Between the cart's lower rim and its deck frame lies a light frame of profile, about 4 kg. It needs a tie at each of its four corners: the front two stand up from the rim, the rear two hang from the deck frame.

All the rails are 30 x 30 profile with 8 mm slots for M6 nuts, and their outer faces are in one plane. Take as datum the slot's centreline in the rail that holds the tie. The light frame's slot runs parallel to it, 47.5 mm away. The deck rests on its own spacers, so the tie carries only the light frame and a hand's pull of 200 N along the rail. It must not turn on its rail. Keep within 70 mm of the light frame's screw along the rail. Damp air; 40 a year.

All the faces to be joined lie in one plane, so a flat plate is enough. Being flat, it can also be turned over, and one shape fits all four corners.

The foot is a 95 x 30 mm rectangle, as high as the rail. Its two 6.6 mm holes are 65 mm apart, which keeps it from turning. A round-ended ear 28 mm wide rises to a third hole, 47.5 mm above the foot's line.

I take 3.04 mm sheet in 5052-H32, laser cut and tumbled, which needs no paint in damp air. A 200 N pull on the ear bends it where it leaves the foot: 200 N x 32.5 mm = 6.5 N m, or about 16 MPa. The holes' clearance on M6 lets the frames be squared before the screws are tightened.

The part in CadQuery (millimetres):

```python
"""Pivot plate."""

import cadquery as cq

CLEAR = {2.5: 2.9, 3: 3.4, 4: 4.5, 5: 5.5, 6: 6.6, 8: 9}  # clearance holes
THIN = 3.04
RAIL = 30
RIM_Z = 750  # underside of the lowest frame
FRAME_Z = 845  # underside of the deck frame
LINK_Z = (RIM_Z + RAIL + FRAME_Z) / 2  # middle of the link rails
PIVOT_L = 95
PIVOT_EAR = 28
PIVOT_HOLES = (-20, 45)


def pivot_plate():
    rise = LINK_Z - RIM_Z - RAIL / 2
    ear = (
        cq.Workplane("XY")
        .center(0, rise / 2)
        .slot2D(rise + PIVOT_EAR, PIVOT_EAR, 90)
        .extrude(THIN)
    )
    return (
        cq.Workplane("XY")
        .center(sum(PIVOT_HOLES) / 2, 0)
        .rect(PIVOT_L, RAIL)
        .extrude(THIN)
        .edges("|Z")
        .fillet(2)
        .union(ear)
        .faces(">Z")
        .workplane(origin=(0, 0, THIN))
        .pushPoints([(0, rise), *((x, 0) for x in PIVOT_HOLES)])
        .hole(CLEAR[6])
    )


result = pivot_plate()
```
